Design the piece that holds a lift motor on the end of a drone's arm. The origin is where the rotor's axis crosses the tube's axis; x runs outward along the tube, z up.

- Tube: 40 mm outside, ending at x = 30. A cable port in its top begins at x = -32 and must stay open.
- Motor: its foot lies at z = 26, with M6 threads at (±22, ±33), reached from below. An 18 mm washer and a screw head on its shaft hang 5 mm below the foot and turn.
- Guard halves: they bear at y = ±24.2 and each has an M4 screw along y through the origin. The tube has 4.2 mm holes there.
- Spray lance, on half of the arms: a flange at z = -27 with M4 screws at (16, 19) and (-16, -19), and a 24 mm duct at x = -3.

Thrust reaches 270 N upward and motor torque 16 N m. Wet, with chemicals. 80,000 a year.

Every face that matters runs along the tube, so the mount can be one constant section: 6061-T6 extrusion, sawn 60 mm long. That saves a casting tool, and the remaining work is boring and drilling.

The tube's seat is bored to 40.3 mm for a 0.15 mm bond. Over 60 mm of length, 16 N m of motor torque becomes a couple of only about 400 N. The guard's M4 threads go right through to the tube, so the screws' ends also pin the bond.

At the top, 4 mm flanges reach out to y = ±40, and the motor's screws come up through them from below. Two screws pull 135 N at 8.8 mm from the body, about 7 MPa in the flange. A 25 mm hole clears the turning washer.

A flat foot, 48 mm wide, takes the lance. Triangular hollows beside the tube's upper half and a drawn-in waist below it save metal.

The part in CadQuery (millimetres):

```python
"""Motor mount."""

import cadquery as cq

SOCKET_BORE = 40.3
TUBE_PORTS = {"power": -163, "phases": -90, "motor": -43, "lance": -3}  # cable ports, from the rotor
MOUNT_TOP, MOUNT_BOTTOM, MOUNT_HALF, MOUNT_SIDE = 26, -27, 30, 24.2
MOTOR_SCREWS = [(x, y) for x in (-22, 22) for y in (-33, 33)]
NECK_SCREWS = [(16, 19), (-16, -19)]


def prism(corners):
    """A bar along the mount through corners (y, z, radius)."""
    body = (
        cq.Workplane("YZ", origin=(-MOUNT_HALF, 0, 0))
        .polyline([(y, z) for y, z, _ in corners])
        .close()
        .extrude(2 * MOUNT_HALF)
    )
    for y, z, radius in corners:
        body = body.edges(cq.selectors.NearestToPointSelector((0, y, z))).fillet(radius)
    return body


def about_y(half):
    return half + [(-y, z, radius) for y, z, radius in half[::-1]]


mount = prism(about_y([
    (24, MOUNT_BOTTOM, 1),
    (24, MOUNT_BOTTOM + 4.5, 1),
    (11, MOUNT_BOTTOM + 4.5, 1.5),
    (MOUNT_SIDE, -9, 14),
    (MOUNT_SIDE, MOUNT_TOP - 4, 2.5),
    (40, MOUNT_TOP - 4, 1),
    (40, MOUNT_TOP, 1),
]))

pocket = prism([(21.7, 10.3, 1.5), (21.7, 22.5, 1.5), (9.5, 22.5, 1.5)])
mount = mount.cut(pocket).cut(pocket.mirror("XZ"))

# bored for a bond line of 0.15
bore = cq.Workplane("YZ").circle(SOCKET_BORE / 2).extrude(MOUNT_HALF + 1, both=True)
mount = mount.cut(bore)

# motor screws and the motor's opening, from the top
top = cq.Workplane("XY", origin=(0, 0, MOUNT_TOP))
mount = mount.cut(top.pushPoints(MOTOR_SCREWS).circle(6.4 / 2).extrude(-5))
mount = mount.cut(top.circle(25 / 2).extrude(-12))

# lance port and neck screws, from the bottom
bottom = cq.Workplane("XY", origin=(0, 0, MOUNT_BOTTOM))
mount = mount.cut(bottom.center(TUBE_PORTS["lance"], 0).circle(24 / 2).extrude(12))
mount = mount.cut(bottom.pushPoints(NECK_SCREWS).circle(4 / 2).extrude(6))

# tapped holes through both side walls
mount = mount.cut(cq.Workplane("XZ").circle(4 / 2).extrude(MOUNT_SIDE + 1, both=True))

result = mount
```
